An operator must be able to pull a fuse from a socket box by hand, with no screw to undo. We need the small piece that holds the fuse, closes its shaft and comes out with it: four per box, 80,000 a year.

Take the fuse's axis as datum. The fuse is 20 mm long. Its end caps are 5.2 mm in diameter and 5 mm long, the ceramic between them 4.8 mm. Sprung clips grip both caps over their full length. The fuse lies across the bottom of a shaft 21.4 × 7.7 mm whose mouth, the box's face, is 15 mm above the axis. Below the shaft the holder is also 7.7 mm wide, with its floor 6 mm below the axis. Nothing may stand proud of the face. The air round the fuse may reach 90 °C, and the clips are live until the plugs and supply are off.

The fuse can only be held between its clips, where 10 mm of ceramic is free. A ring 8 mm long fits there with 1 mm at each end. The fuse slides into it endwise. Caps of the nominal 5.2 mm would pass a 5.3 mm bore, but caps may measure up to 5.3 mm, and those could bind. So the bore is 5.5 mm. The ring's 7.3 mm outside clears the holder by 0.2 mm each side, which leaves the ring a wall of 0.9 mm.

A stem 1.6 mm thick rises from the ring to a lid of 21 × 7.3 mm, which fills the shaft above the live clips. Above the lid sits a grip bar 4.4 mm wide and 8 mm long, 0.5 mm below the face. A gap 1.5 mm high under the bar lets a fingernail or a small blade hook in from either side and lift drawer and fuse together. The ring is loose on the 4.8 mm ceramic, though: the drawer can ride out by (5.5 − 4.8) / 2 = 0.35 mm, and a flush grip would then stand proud of the face. It can also tip: 0.7 mm of play over the ring's 8 mm would lift one end of a 21 mm long grip by more than 0.8 mm. So the grip is only as long as the ring and lies right above it, where its ends too can rise only 0.35 mm. If the drawer leans sideways until the lid touches the shaft, one edge of the grip rises by about 0.05 mm more. That makes 0.4 mm in all, and the grip, 0.5 mm down, stays 0.1 mm below the face.

Ring, stem, lid and grip all run along the fuse's axis, so a plain two-plate mould parted at mid-length forms them. PBT with 30 % glass stays stiff in the warm air beside the fuse. It must be a flame-retardant V-0 grade, because the ring sits between live clips.

The model, in FreeCAD:

```python
"""Fuse drawer. The fuse lies along x in the ring. The grip lies just below the face; a fingernail or a small blade hooks under it."""

import math

import FreeCAD as App
import Part
from FreeCAD import Vector

CORE_DRAFT = 0.6
BOX_W = 33
WELL_FLOOR = -6
FUSE_RISE = 7.5
RING_D, RING_BORE, RING_L, STEM_T, LID, GRIP, GRIP_GAP = 7.3, 5.5, 8, 1.6, (21, 7.3, 1.5), (4.4, 1.3), 1.5
GRIP_SINK = 0.5  # the ring is loose on the fuse, so the grip can rise by 0.4

face = BOX_W / 2 - WELL_FLOOR - FUSE_RISE
grip = face - GRIP_SINK
lid = grip - GRIP[1] - GRIP_GAP
slope = math.tan(math.radians(CORE_DRAFT))


def lid_outline(inset):
    """The +y half of the lid, from the bottom up."""
    y = LID[1] / 2 - inset
    return [(y, lid - LID[2] + inset), (y, lid - inset)]


def stem_outline(inset):
    """The +y half of the stem and grip, from the bottom up. Both are as long as the ring, so that tipping lifts the grip's ends no further."""
    y_stem, y_grip = STEM_T / 2 - inset, GRIP[0] / 2 - inset
    return [
        (y_stem, inset),
        (y_stem, grip - GRIP[1] + inset),
        (y_grip, grip - GRIP[1] + inset),
        (y_grip, grip - inset),
    ]


def drafted(outline, length):
    """Solid along x, full size at x = 0 and drafted towards both ends."""
    sections = []
    for x in (-length / 2, 0, length / 2):
        half = outline(abs(x) * slope)
        points = [Vector(x, y, z) for y, z in half]
        points += [Vector(x, -y, z) for y, z in reversed(half)]
        sections.append(Part.makePolygon(points + points[:1]))
    return Part.makeLoft(sections, True, True)


drawer = drafted(lid_outline, LID[0])
stem = drafted(stem_outline, RING_L)

ring_end = RING_D / 2 - RING_L / 2 * slope
ring = [
    Part.makeCone(ring_end, RING_D / 2, RING_L / 2, Vector(-RING_L / 2, 0, 0), Vector(1, 0, 0)),
    Part.makeCone(RING_D / 2, ring_end, RING_L / 2, Vector(0, 0, 0), Vector(1, 0, 0)),
]
drawer = drawer.multiFuse([stem] + ring)

bore = Part.makeCylinder(RING_BORE / 2, LID[0], Vector(-LID[0] / 2, 0, 0), Vector(1, 0, 0))
result = drawer.cut(bore).removeSplitter()
Part.show(result)
```
